This is the upright vessel of an aquarium skimmer, in which the owner watches bubbles separate from sea water. Heights are from its foot, which stands in a base groove 7 mm deep, 249.6 mm across outside and 4.1 mm wide; a 246 x 2 mm O-ring seals against the groove's outer wall. Inside, a plate 241.8 mm across and 5 mm thick is cemented in with its underside at 47 mm. A formed shoulder, 244.8 mm across, stands in the top with its foot at 331 mm. Two 32 mm pipes enter at 27 mm height, at 90 and 180 degrees, and a 50 mm pipe at 99 mm, at 270 degrees. At 321 mm, two M6 screws at 266 and 274 degrees hold a bracket that can pull outward with 220 N; it is cemented to the wall as well, which seals the two screw holes. The inside head is under 0.4 m of water. 300 are needed a year.

The owner must see in, so I use clear cast acrylic tube, 250 mm across with a 5 mm wall. At 0.4 m of water the hoop stress is about 0.2 MPa even where the wall is thinnest, so the joints settle the wall and not the pressure.

Cast tube strays by about 1 mm in diameter. The foot is therefore turned to 249 mm, which leaves 0.3 mm of play all round in the base. It carries the O-ring's groove, under which 2.1 mm of wall remains. The bore is opened to 242 mm up to 53 mm height, just past the plate, for an even cement gap of 0.1 mm. A socket 246 mm across and 4 mm deep takes the shoulder.

The ports are milled square to the wall, 0.4 mm wider than their pipes for cement. The bracket's screws get 6.6 mm holes; how the wall there takes the 220 N is to be tested. The tube is 335 mm long.

CAD program (OpenSCAD, mm):

```openscad
// Body tube.

$fn = 96;

PLATE_T = 10;
TUBE_GAP = 0.2;
CAST_OFF = 1;
BREAK = 0.5;
THIN_CORD = 2;
THIN_GROOVE_W = 2.65;
BODY_D = 250;
BODY_WALL = 5;
BODY_TOP = 338;
// bored for the bubble plate and the shoulder
BODY_BORE = 242;
BODY_BORE_TOP = 56;
BODY_SOCKET = 246;
BODY_SOCKET_L = 4;
BASE_GROOVE = 7;
BASE_PLAY = 0.3;
FOOT_Z = PLATE_T - BASE_GROOVE;
BODY_FOOT_D = BODY_D - CAST_OFF;
BASE_GROOVE_D = BODY_FOOT_D + 2 * BASE_PLAY;
BODY_GLAND_D = BASE_GROOVE_D - 2 * 0.85 * THIN_CORD;
INLET_ANGLES = [180, 90];  // pump, spare
INLET_D = 32;
INLET_Z = 30;
M6_CLEAR = 6.6;
PIPE_D = 50;
TEE_Z = 102;
HOLDER_Z = 319;
HOLDER_MID = HOLDER_Z + PLATE_T / 2;
HOLDER_SCREW_ANGLES = [266, 274];

// angle, height, diameter
BODY_PORTS = [
    for (angle = INLET_ANGLES) [angle, INLET_Z, INLET_D + 2 * TUBE_GAP],
    [270, TEE_Z, PIPE_D + 2 * TUBE_GAP],
];
HOLDER_SCREWS = [for (angle = HOLDER_SCREW_ANGLES) [angle, HOLDER_MID, M6_CLEAR]];

length = BODY_TOP - FOOT_Z;
gland_z = (BASE_GROOVE - THIN_GROOVE_W) / 2;

module body_profile() {
    polygon([
        [BODY_BORE / 2 + BREAK, 0],
        [BODY_FOOT_D / 2 - BREAK, 0],
        [BODY_FOOT_D / 2, BREAK],
        // the base's O-ring
        [BODY_FOOT_D / 2, gland_z],
        [BODY_GLAND_D / 2, gland_z],
        [BODY_GLAND_D / 2, gland_z + THIN_GROOVE_W],
        [BODY_FOOT_D / 2, gland_z + THIN_GROOVE_W],
        // step from the foot to the full diameter
        [BODY_FOOT_D / 2, BASE_GROOVE + BREAK],
        [BODY_D / 2, BASE_GROOVE + BREAK],
        [BODY_D / 2, length],
        // socket at the top
        [BODY_SOCKET / 2, length],
        [BODY_SOCKET / 2, length - BODY_SOCKET_L],
        [BODY_D / 2 - BODY_WALL, length - BODY_SOCKET_L],
        // bore at the bottom
        [BODY_D / 2 - BODY_WALL, BODY_BORE_TOP - FOOT_Z],
        [BODY_BORE / 2, BODY_BORE_TOP - FOOT_Z],
        [BODY_BORE / 2, BREAK],
    ]);
}

module port(angle, z, d) {
    rotate([0, 0, angle])
        translate([0, 0, z - FOOT_Z])
            rotate([0, 90, 0])
                cylinder(d = d, h = BODY_D);
}

difference() {
    rotate_extrude($fn = 360) body_profile();
    for (p = concat(BODY_PORTS, HOLDER_SCREWS))
        port(p[0], p[1], p[2]);
}
```
